Background: two gas springs hold up the hood of a robot's cargo bay and also end its opening travel. This part anchors the lower end of the right one to a cross rail. Thirty are needed a year.

Sizes in mm, from the rail's underside, the rail's centre line, and the outboard side of the spring's eye:
- Rail: 30 wide, slotted underneath for M5 nuts. It runs from the eye's side 71 outboard.
- Spring's pivot: 98 below the underside and 53 behind the centre line. The eye is 20 wide and turns on a shoulder screw with an M6 thread, which enters from inboard and needs a locknut.
- The spring stands upright when the hood is shut, and leans 13 degrees rearward when it is open.
- Load: 200 N pull along the spring when someone pushes the open hood; 65 N push otherwise.

The pivot hangs below and behind the rail, beside the spring, so the bracket is an angle: a foot under the rail, and a leg that drops from its inboard edge and slants back to the pivot. Both come from one laser-cut blank of 4.76 mm S235 with a single bend of 6 mm inside radius, zinc plated.

The foot is as wide as the rail, 30 mm. Two M5 screws, 22 and 48 mm outboard of the eye's side, stop it from turning. The pivot's hole is tapped M6, and the shoulder screw's end comes through for the locknut.

With the hood pushed against its stop, the spring leans 13 degrees, and its 200 N has a lever of 74 mm about the leg's top and about 12 mm beside its middle. Bending in the two planes adds up to about 43 MPa at the leg's top. The foot is stressed more: beside the bend the same 14.8 N m twists it, with about 72 MPa of shear, and the pull's 21 mm lever adds about 36 MPa of bending. Together they come to about 130 MPa, a little over half of the 235 MPa at which the steel yields. The thickness is chosen for the thread and for a pivot that doesn't twist.

The model, in OpenSCAD:

```openscad
// Right strut bracket, drawn as the left one and then mirrored.
// The origin is on the floor under the robot's middle, with z up, -y to the front and, for this bracket, -x outboard.
// The rail's underside is at z = 828, its centre line at y = -365, and the outboard side of the spring's eye at x = -262.06.

$fn = 96;

T_PANEL = 1.9;
T_BRIDGE = 4.76;
T_FRAME = 7.94;
HALF_W = 365;
PROFILE = 30;
MID_RAIL_Z = 843;
FLOOR_RAIL_Y = -365;
RIB_OUT = 270;
STRUT_Y = -312;
STRUT_LOW = 730;
CLEAR_5 = 5.5;
RAIL_X = HALF_W - T_PANEL - PROFILE / 2;
INSIDE_HALF = RAIL_X - PROFILE / 2;
RIB_IN = RIB_OUT - T_FRAME;
STRUT_FOOT_SCREWS = [284, 310];
eps = 0.1;

function arc(c, r, from, to, n = $fn / 4) =
    [for (i = [0 : n]) let (a = from + (to - from) * i / n) c + r * [cos(a), sin(a)]];

// Folded sheet seen along its bend, with the outer corner at the origin; r is the inside radius.
module section(width, drop, t, r) {
    c = [r + t, -r - t];
    polygon(concat(
        [[width, -t], [width, 0]],
        arc(c, r + t, 90, 180),
        [[0, -drop], [t, -drop]],
        arc(c, r, 180, 90)
    ));
}

module left_strut_bracket() {
    top = MID_RAIL_Z - PROFILE / 2;
    y = FLOOR_RAIL_Y;
    web = [
        [y - 15, top - 25],
        [y - 15, top - 50],
        [STRUT_Y - 12, STRUT_LOW - 14],
        [STRUT_Y + 14, STRUT_LOW - 14],
        [STRUT_Y + 14, STRUT_LOW + 12],
        [y + 15, top - 25],
        // runs up into the folded leg
        [y + 15, top - 20],
        [y - 15, top - 20]
    ];
    difference() {
        union() {
            translate([RIB_IN, y + PROFILE / 2, top])
                rotate([90, 0, 0])
                    linear_extrude(PROFILE)
                        section(INSIDE_HALF - 10 - RIB_IN, 25, T_BRIDGE, 6);
            translate([RIB_IN, 0, 0])
                rotate([90, 0, 90])
                    linear_extrude(T_BRIDGE)
                        polygon(web);
        }
        for (x = STRUT_FOOT_SCREWS)
            translate([x, y, top - T_BRIDGE - eps])
                cylinder(d = CLEAR_5, h = T_BRIDGE + 2 * eps);
        translate([RIB_IN - eps, STRUT_Y, STRUT_LOW])
            rotate([0, 90, 0])
                cylinder(d = 6, h = T_BRIDGE + 2 * eps);
    }
}

mirror([1, 0, 0])
    left_strut_bracket();
```
